- Job: keep cables and tubes in a wafer robot's housing away from a lift carriage that runs beside them, and carry their clips.
- Datum: axis of a rubber bumper (20 mm across, 10 high) on the base plate's top face; y points to the lines.
- The carriage's side plate fills x ±30, y ±5, and comes down to z 10, where it meets the bumper.
- Base plate: M4 threads at x ±23, y -1.7.
- Clips and a line comb sit on the plane y 15.3, facing the lines, with M3 screws at (x, z): (-38, 83), (0, 37), (-38, 98), (22, 59.5) and (22, 108.5).
- A valve block begins at y 18.3.
- Load: only the lines' weight and pull. Indoor air.
- 200 a year.

The guard has to stand in the 13 mm between carriage and valve block, yet its screws lie under the carriage. So it is an upright plate with feet that run back beneath the moving part. I cut it by laser from 3 mm 5052, which folds without cracking, and fold both feet in one stroke.

The plate takes y 12.3 to 15.3, which leaves 7.3 mm to the carriage. The feet are 20 mm wide and leave 26 mm between them, so the bumper has 3 mm on each side. Between the feet the plate starts 12 mm up, above the bumper.

It is 77 mm wide and reaches z 114, just past the comb's upper screw. The clip and comb holes are tapped M3 straight into the sheet: 3 mm is six turns, enough for cables, and no nuts stand out towards the carriage.

CAD program (OpenSCAD, mm):

```openscad
// Line guard, drawn from the robot's origin: the brief's datum lies at (0, -74.3, 8) here, with the axes parallel.

$fn = 96;
eps = 0.01;

CLEARANCE = 4.5;  // M4
THREAD = 3;  // M3
BASE_T = 8;
COMB_SCREWS = [-24.5, 24.5];

// it stands between the lines and the carriage's side plate, on a foot each side of the bumper
GUARD_X0 = -44;
GUARD_X1 = 33;
GUARD_Y = -59;
GUARD_TOP = 122;
GUARD_T = 3;
GUARD_FOOT = 24;
GUARD_NOTCH = 12;
GUARD_SCREWS = [[-23, -76], [23, -76]];
GUARD_FOOT_W = 20;
GUARD_COMB = [22, 92];

// x and z on the guard
POWER_CLIP_AT = [-38, 91];
LIFT_CLIP_AT = [0, 45];
EARTH_CLIP_AT = [-38, 106];

GUARD_THREADS = [
    POWER_CLIP_AT, LIFT_CLIP_AT, EARTH_CLIP_AT,
    for (z = COMB_SCREWS) GUARD_COMB + [0, z]
];

function arc(centre, r, from, to, steps = $fn / 4) =
    [for (i = [0 : steps]) let (a = from + (to - from) * i / steps)
        centre + r * [cos(a), sin(a)]];

// A hole down from the origin.
module plain_hole(d, depth) {
    translate([0, 0, -depth - eps])
        cylinder(d = d, h = depth + 2 * eps);
}

// The foot's side view, y and z; its bend is round inside and outside.
module foot_profile() {
    y = GUARD_Y;
    z = BASE_T;
    t = GUARD_T;
    bend = [y - 2 * t, z + 2 * t];
    polygon(concat(
        arc(bend, 2 * t, 0, -90),
        [[y - GUARD_FOOT, z], [y - GUARD_FOOT, z + t]],
        arc(bend, t, -90, 0),
        [[y - t, z + GUARD_NOTCH + eps], [y, z + GUARD_NOTCH + eps]]
    ));
}

module line_guard() {
    difference() {
        union() {
            translate([GUARD_X0, GUARD_Y - GUARD_T, BASE_T + GUARD_NOTCH])
                cube([GUARD_X1 - GUARD_X0, GUARD_T, GUARD_TOP - BASE_T - GUARD_NOTCH]);
            for (p = GUARD_SCREWS)
                translate([p[0] - GUARD_FOOT_W / 2, 0, 0])
                    rotate([90, 0, 90])
                        linear_extrude(GUARD_FOOT_W)
                            foot_profile();
        }
        for (p = GUARD_SCREWS)
            translate([p[0], p[1], BASE_T + GUARD_T])
                plain_hole(CLEARANCE, GUARD_T);
        // On the side away from the carriage's side plate
        for (p = GUARD_THREADS)
            translate([p[0], GUARD_Y, p[1]])
                rotate([-90, 0, 0])
                    plain_hole(THREAD, GUARD_T);
    }
}

line_guard();
```
